Half of the rollers on our outdoor carriage must be set against their track after assembly. We want an axle that does this by being turned from outside; 1,600 a year.

- Datum: the floor of a recess in the carriage plate, 21 mm across and 4.5 deep, and the axis of the 13.5 H7 hole in it. The hole is 11 mm long.
- Right after the hole sits the roller, 10 mm wide, 12 mm bore. It must come off inward by itself.
- The roller should touch its track when its axis is 0.09 mm beyond the hole's axis. Allow 0.3 mm either way for tolerances.
- An M4 set screw reaches the axle from the side, 3.25 mm below the floor, and locks it.
- Load across the axle: 600 N, preload included.

Nothing may stand out of the recess, and the fitter has only hex keys.

Turning the axle must shift the roller by -0.21 to +0.39 mm from the hole's axis. A throw of 0.5 mm covers that, and the nominal contact comes at 10° of turn, where the roller moves almost evenly with the key.

The pin is turned from 316 bar, with the stud cut in offset jaws. The shank is 13.485 mm, so it turns freely in the H7 hole, and 10.7 mm long, so it uses nearly the whole hole and tilts little under load. The 11.99 mm stud still lies inside the shank's outline: 0.25 mm of step is left on the thrown side.

The stud's root is 5.3 mm from the roller's middle: 600 x 5.3 / 169 mm³ = 19 MPa. A disc, screwed to the stud's end, holds the roller and lets it come off alone. A circlip would need pliers, which the fitter lacks; the M3 x 8 countersunk screw takes a 2 mm hex key, while the 4 mm key holds the axle. The disc is a further piece to make, from 316: 16 mm across, to meet only the roller's inner ring, and 2 mm thick, with a 3.4 mm hole countersunk to 6.8 mm for a flush head. It seats on the stud, which ends 0.1 mm past the roller, so the screw doesn't clamp the roller and the axle still turns for setting. Disc and screw end 2.1 mm beyond the roller. The screw goes 6 mm into the stud, with thread lock.

The head, 15 x 3.5 mm, stays 1 mm below the surface. It has a 4 mm hexagon socket, 4 mm deep, broached over a pilot hole. The set screw bears on plain shank, so any angle can be locked.

The part in build123d (millimetres):

```python
"""Eccentric pin. The stud lies off the shank toward +X. Nothing clamps it until its set screw does: 0.5 N m on the key presses the roller on with about 100 N."""

import math
from build123d import *

CAR_T = 11
ROLLER_BORE = 12
ROLLER_W = 10
RECESS_DEPTH = 4.5
HEAD_D = 15
HEAD_H = 3.5
HEAD_EDGE = 0.7
SHANK_D = 13.5
SHANK_L = 6.2
SHANK_EDGE = 0.2
SHANK_PLAY = 0.015
STUD_PLAY = 0.01
STUD_EDGE = 0.3
SPACER_T = 4.5
BOSS_SHANK_L = SHANK_L + SPACER_T
DISC_PLAY = 0.1  # the disc that holds the roller seats on the stud's end, not on the roller
END_THREAD_D, END_THREAD_DEPTH, END_CORE_D, END_CORE_DEPTH = 3, 7, 2.5, 8.5  # M3, for the disc's screw
THROW = 0.5
SOCKET_AF, SOCKET_DEPTH, SOCKET_PILOT_D, SOCKET_PILOT_DEPTH = 4, 4, 4.1, 5.5
LAND = CAR_T - RECESS_DEPTH
BEARING_END = LAND + SPACER_T + ROLLER_W
PIN_L = BEARING_END + DISC_PLAY
PZ = (0, 0, 1)
NZ = (0, 0, -1)
UP = (Align.CENTER, Align.CENTER, Align.MIN)


def facing(points, way):
    """Places whose Z points that way."""
    return [Location(Plane(origin=p, z_dir=way)) for p in points]


def drilled(points, way, d, depth):
    with Locations(*facing(points, way)):
        Cylinder(d / 2, depth, align=UP, mode=Mode.SUBTRACT)


def rounded(corners):
    """A sketch from its corners (u, v, radius)."""
    with BuildSketch() as sketch:
        with BuildLine():
            Polyline(*[c[:2] for c in corners], close=True)
        make_face()
        for radius in sorted({c[2] for c in corners} - {0}):
            spots = [c[:2] for c in corners if c[2] == radius]
            fillet([v for v in sketch.vertices() if any(math.dist((v.X, v.Y), s) < 1e-6 for s in spots)], radius)
    return sketch.sketch


def turned(outline):
    """The half section (radius, z) of a round piece."""
    return Plane.XZ * rounded([(r, z, 0) for r, z in outline])


SHANK_R, STUD_R = (SHANK_D - SHANK_PLAY) / 2, (ROLLER_BORE - STUD_PLAY) / 2


def pin_stud(shank_l):
    return turned([(0, -shank_l), (STUD_R, -shank_l), (STUD_R, STUD_EDGE - PIN_L), (STUD_R - STUD_EDGE, -PIN_L), (0, -PIN_L)])


def pin_head(shank, shank_l):
    return turned([(0, HEAD_H), (HEAD_D / 2 - HEAD_EDGE, HEAD_H), (HEAD_D / 2, HEAD_H - HEAD_EDGE), (HEAD_D / 2, 0), (shank, 0),
                   (shank, SHANK_EDGE - shank_l), (shank - SHANK_EDGE, -shank_l), (0, -shank_l)])


with BuildPart() as pin:
    revolve(pin_head(SHANK_R, BOSS_SHANK_L), Axis.Z)
    revolve(Pos(THROW, 0) * pin_stud(BOSS_SHANK_L), Axis((THROW, 0, 0), PZ))
    with BuildSketch(Plane.XY.offset(HEAD_H)):
        RegularPolygon(SOCKET_AF / 2, 6, major_radius=False)
    extrude(amount=-SOCKET_DEPTH, mode=Mode.SUBTRACT)
    drilled([(0, 0, HEAD_H)], NZ, SOCKET_PILOT_D, SOCKET_PILOT_DEPTH)
    drilled([(THROW, 0, -PIN_L)], PZ, END_THREAD_D, END_THREAD_DEPTH)
    drilled([(THROW, 0, -PIN_L)], PZ, END_CORE_D, END_CORE_DEPTH)

result = pin.part
```
